- Two of these hold a mixing head shut against product and water pressure; they are undone at every wash.
- Stud: M8, of cold-drawn 316, standing 9 mm out of the flange's flat top, through an 8.5 mm hole.
- Heating water at 2 bar and 100 °C comes up round the stud and must not get out. The seal is a 9 x 1.5 mm O-ring, which should stay in the nut when it is lifted off.
- The flat round the stud ends 8 mm outward from its axis; a raised neck begins 11 mm inward.
- Tightened to 12 N m with an ordinary spanner. The pressure load is 1.25 kN on each stud.
- The outside is splashed with product and wiped.
- 400 a year.

Water climbs the thread, so the nut has to be blind as well as sealed underneath. It is turned from cold-drawn 316 bar with a yield of 550 MPa, then milled and polished.

At 12 N m it clamps 12 / (0.2 x 0.008) = 7.5 kN, six times the pressure load. The factor 0.2 is for a greased thread. Nut and stud are both of 316 and would gall if run dry, so the stud's thread gets food-grade grease after every wash. The round foot is 16 mm across, as wide as the flat allows. Outside the seal's recess it keeps 80 mm², which bears 94 MPa.

The recess is 1.15 mm deep, so the ring is squeezed by 23 % when metal meets metal. At 11.9 mm across it grips the ring's 12 mm outside and keeps it in the nut.

The thread goes 11 mm deep for a 9 mm stud, so the nut clamps before it bottoms. Above the middle of the drilled hole 2.5 mm of dome remains, provided that the hole ends flat, as drawn. An ordinary drill's 118° point would go 2 mm deeper and leave only 0.5 mm, so a flat-bottomed drill must finish the hole. The 13 mm hexagon takes a common spanner, and the rounded dome wipes clean.

CAD program (FreeCAD, mm):

```python
"""Cap nut."""

import math

import FreeCAD as App
import Part
from FreeCAD import Vector

G18 = 9.728  # G 1/8, ISO 228
PITCH = {4: 0.7, 5: 0.8, 6: 1, 8: 1.25, 10: 1.5, G18: 0.907}
TAP_DRILL = {4: 3.3, 5: 4.2, 6: 5, 8: 6.8, 10: 8.5, G18: 8.8}
STUD_OUT = 9
NUT_AF, NUT_HEX, NUT_DOME, NUT_H = 13, 7.5, 12.5, 16
NUT_FACE_D, NUT_FACE_H, NUT_SEAT_D, NUT_SEAT_H = 16, 2.5, 11.9, 1.15  # round bearing face, and the recess that grips its O-ring


def drilled(d, depth):
    """How deep a blind thread is drilled."""
    return round(depth + 2 * PITCH[d], 1)


def tapped(d, depth):
    thread = Part.makeCylinder(d / 2, depth)
    drill = Part.makeCylinder(TAP_DRILL[d] / 2, drilled(d, depth))
    return thread.fuse(drill)


def flats(across, z0, z1):
    """What is cut away round a hexagon."""
    radius = across / 2 / math.cos(math.pi / 6)
    corners = [
        Vector(radius * math.cos(i * math.pi / 3), radius * math.sin(i * math.pi / 3), z0)
        for i in range(6)
    ]
    hexagon = Part.Face(Part.makePolygon(corners + corners[:1]))
    return Part.makeCylinder(across, z1 - z0, Vector(0, 0, z0)).cut(
        hexagon.extrude(Vector(0, 0, z1 - z0))
    )


def cap_nut_blank():
    chamfer = 0.2
    radius = NUT_DOME / 2 - 0.5
    diagonal = radius * 0.5**0.5
    points = [
        Vector(NUT_DOME / 2 - radius, 0, NUT_H),
        Vector(0, 0, NUT_H),
        Vector(0, 0, NUT_SEAT_H),
        Vector(NUT_SEAT_D / 2, 0, NUT_SEAT_H),
        Vector(NUT_SEAT_D / 2, 0, 0),
        Vector(NUT_FACE_D / 2 - chamfer, 0, 0),
        Vector(NUT_FACE_D / 2, 0, chamfer),
        Vector(NUT_FACE_D / 2, 0, NUT_HEX - 1),
        Vector(NUT_DOME / 2, 0, NUT_HEX),
        Vector(NUT_DOME / 2, 0, NUT_H - radius),
    ]
    dome = Part.Arc(
        points[-1],
        Vector(NUT_DOME / 2 - radius + diagonal, 0, NUT_H - radius + diagonal),
        points[0],
    )
    outline = Part.Wire(Part.makePolygon(points).Edges + [dome.toShape()])
    return Part.Face(outline).revolve(Vector(0, 0, 0), Vector(0, 0, 1), 360)


result = (
    cap_nut_blank()
    .cut(flats(NUT_AF, NUT_FACE_H, NUT_H))
    .cut(tapped(8, STUD_OUT + 2))
)
Part.show(result)
```
